- The lever by which a servo's pushrod turns one of a drone's control surfaces. One design serves all five surfaces: 1,000 a year.
- Datum: the hinge axis, x forward, y up.
- The surface is a hollow profile: round nose of 6.3 mm radius about the axis, tapering to 1.2 mm at x -50.
- The horn sits between the profile's sawn end and an end plug. The plug's spigot passes through it into the profile: nose radius 5.3, flat back at x -15. All three are glued.
- Pushrod: on an M2 screw, 18 mm straight below the axis at neutral, to match the servo's arm.
- Swing: 25 degrees each way. The wing's lower edge stands 4.5 mm ahead of the axis.
- Load: the servo stalls at 1 N m on an arm of 18 mm, so 56 N along the rod.

With 56 N on a small screw, play and creep are what I want to avoid, so the horn is 6061 aluminium, 2 mm thick and cut by laser. The screw's hole is then drilled and tapped M2, so that a nut isn't its only hold, and the horn is tumbled.

A window shaped like the spigot keys the horn on it. The shape is not round, so torque passes by form as well as by glue, and the lever can't be glued on a few degrees askew. Round the window the plate follows the profile back to x -36 and stands 0.3 mm proud of it, so that a sawn end slightly off never overlaps it.

The lever reaches down to the screw at 18 mm, the length of the servo's arm; the two move as a parallelogram, and the surface follows the servo degree for degree. Its neck lies behind the hinge axis, clear of the wing's edge when the surface swings. At 7 mm below the axis the neck is 10.6 mm wide: 56 x 11 / 37 gives 17 MPa.

The model, in OpenSCAD:

```openscad
// Horn. Keyed on the plug's spigot, between the plug and the surface.

$fn = 96;

FLAP = 50;
FLAP_R = 6.3;
FLAP_TRAIL = 0.6;
FLAP_WALL = 0.9;
FLAP_WEB = 15;
FLAP_HOLLOW = 40;
HORN_T = 2;
HORN_RIM = 0.3;
ARM = 18;
LINK_SCREW = 2;

// The section of a control surface, inset from its outside, from its round nose back to x = -end.
module flap_outline(inset, end) {
    r = FLAP_R - inset;
    slope = asin(FLAP_R / norm([FLAP, FLAP_TRAIL])) - atan2(FLAP_TRAIL, FLAP);
    tip = (r - end * sin(slope)) / cos(slope);
    hull() {
        circle(r);
        polygon([[0, 0], [-end, tip], [-end, -tip]]);
    }
}

module horn() {
    difference() {
        linear_extrude(HORN_T, center = true)
            difference() {
                union() {
                    flap_outline(-HORN_RIM, FLAP_HOLLOW - 4);
                    translate([0, -ARM]) circle(3.5);
                    polygon([[-13, -3], [-3, -ARM - 1.7], [3.1, -ARM + 1.5], [0, -10], [0, -3]]);  // its neck clears the wing's lower edge
                }
                flap_outline(FLAP_WALL, FLAP_WEB);
            }
        translate([0, -ARM, -HORN_T]) cylinder(d = LINK_SCREW, h = 2 * HORN_T);
    }
}

horn();
```
